M3 screws with heads up to 5.7 mm across are blown through a hose into the nose of an automatic screwdriver. A rigid tube has to join the two, without a step that could catch a screw.

Measure along the tube's axis, which leans 30 degrees from vertical, from the point where it crosses the bit's axis. The nose has a socket of 8.1 mm bore with its floor at 13 and its mouth at 19; beyond the floor the channel is 6.2 mm. At the other end comes a push-in union for 8 mm tube, 14 mm across with an 11 mm release ring at its end, which swallows 17 mm. A holder's arm lies across the nose, its top 25 mm vertically above the crossing point, with a window for the tube but not for the union. Fitters must reach the union's release ring. Make 300 a year.

Drawn stainless tube of 8 mm outside and 6.2 mm bore already has both fits: it enters the union, and it continues the nose's channel without a step. The part only has to be sawn and tumbled. Stainless steel doesn't rust in the air stream, and its 0.9 mm wall isn't crushed by the union's collet, whose hold on so hard a surface has to be tested.

The length is 43 mm. Six go into the socket, where 0.1 mm on the diameter is left for adhesive, and 17 go into the union. The union's lower end then stands at 13 + 43 - 17 = 39 mm along the axis. The lowest edge of its release ring is 39 x cos 30° - 5.5 x sin 30° = 31 mm above the crossing point. That is 6 mm above the holder's arm, so the ring can be pressed. A tube 7 mm shorter would start to sink the ring into the arm's window.

The part in build123d (millimetres):

```python
"""Feed tube. Bonded into the nose body; a push-in union joins it to the feed hose.

z runs along the tube from its lower end, which stands on the socket's floor, 13 along the tube's axis from where it crosses the bit's axis.
"""

from build123d import *

UP = (0, 0, 1)
CUT = Mode.SUBTRACT
NOSE_BORE = 6.2
FEED_D = 8
FEED_L = 43


def pins(points, way, d, length, mode=Mode.ADD):
    with Locations(*[Plane(p, z_dir=way) for p in points]):
        Cylinder(d / 2, length, align=(Align.CENTER, Align.CENTER, Align.MIN), mode=mode)


def disc(d, z0, z1, mode=Mode.ADD):
    pins([(0, 0, z0)], UP, d, z1 - z0, mode)


with BuildPart() as tube:
    disc(FEED_D, 0, FEED_L)
    disc(NOSE_BORE, 0, FEED_L, CUT)

result = tube.part
```
